A swinging arm on a laser cabinet turns in a crossed-roller ring. This part carries the ring above the cabinet's deck.

Heights are from the deck, angles from one line through the axis.
- Deck: 68 mm cable hole; eight 9 mm holes on a 120 circle, the first at 22.5°.
- Cabinet's top cover: 4.5 thick, upper face at 22. This part stands up through its 194 hole and must fill it without touching.
- Ring: underside at 47. Its fixed outer race is 124 to 165 in diameter, with ten 5.5 holes on a 148 circle, the first at 0°. The inner race turns and must not rub.
- A fixed sleeve, 180 outside and 165.08 bore, sits on top of the ring and hangs down to 27.5. The ring's screws end in threads in this sleeve.
- Load: 300 N m of tilting, from any side.
- Cables and a hose pass through the middle.
- Visible, and wiped daily. 60 a year.

Everything here is round about one axis, so the base is turned from aluminium tube, and the ring's seat comes out square to the axis.

The lower part is 192 across, 1 clear of the cover's hole all round, and 27 high, which leaves a 0.5 gap under the sleeve. Above that it steps in to 165, so the sleeve's bore is guided by it as well as by the ring. Inside 126 the top face drops by 2, so the turning race runs free. The bore is 90, wider than the deck's hole, so no cable meets its edge.

All holes are made from below, so no screw shows. Eight M8 threads take the deck's screws: 300 N m puts 4 x 300 / (8 x 0.12) = 1,250 N on the worst. The ring's ten M5 screws pass right through, their heads sunk 20 deep. They must go in before the column is set on the deck, which then covers them.

The model, in CadQuery:

```python
"""Column base."""

import math
import cadquery as cq

PITCH = {3: 0.5, 4: 0.7, 5: 0.8, 6: 1.0, 8: 1.25, 10: 1.5, 12: 1.75, 16: 2.0}  # ISO 261
CLEAR = {3: 3.4, 4: 4.5, 5: 5.5, 6: 6.6, 8: 9, 10: 11}  # ISO 273
HEAD = {3: 5.5, 4: 7, 5: 8.5, 6: 10, 8: 13, 10: 16}  # ISO 4762


def polar(r, angle, x=0, y=0):
    return (x + r * math.cos(math.radians(angle)), y + r * math.sin(math.radians(angle)))


def circle(d, count, start=0, x=0, y=0):
    return [polar(d / 2, start + 360 * k / count, x, y) for k in range(count)]


DECK_Z = 868
DECK_T = 10
DECK_TOP = DECK_Z + DECK_T
COLUMN_BASE_D = 192
COLUMN_RIM = 905
RING_OUT = 165
RING_Z = 925
OUTER_BOLTS = circle(148, 10)
BASE_BOLTS = circle(120, 8, 22.5)
BASE_SINK = 20


def holes(d, spots, depth):
    return cq.Workplane("XY").pushPoints(spots).circle(d / 2).extrude(depth)


def tapped(m, spots, depth):
    """Blind threads, with the tap drill three pitches deeper."""
    drill = round(m - PITCH[m] + 0.01, 1)
    return holes(m, spots, depth).union(holes(drill, spots, depth + 3 * PITCH[m]))


def counterbored(m, spots, depth, sink):
    return holes(CLEAR[m], spots, depth).union(holes(HEAD[m] + 1, spots, sink))


high, rim = RING_Z - DECK_TOP, COLUMN_RIM - DECK_TOP

result = (
    cq.Workplane("XZ")
    .polyline(
        [
            (45, 0),
            (COLUMN_BASE_D / 2, 0),
            (COLUMN_BASE_D / 2, rim - 2),
            (COLUMN_BASE_D / 2 - 2, rim),
            (RING_OUT / 2, rim),
            (RING_OUT / 2, high - 1),
            (RING_OUT / 2 - 1, high),
            (63, high),
            (63, high - 2),
            (45, high - 2),
        ]
    )
    .close()
    .revolve(360, (0, 0, 0), (0, 1, 0))
    .cut(tapped(8, BASE_BOLTS, 18))
    .cut(counterbored(5, OUTER_BOLTS, high, BASE_SINK))
)
```
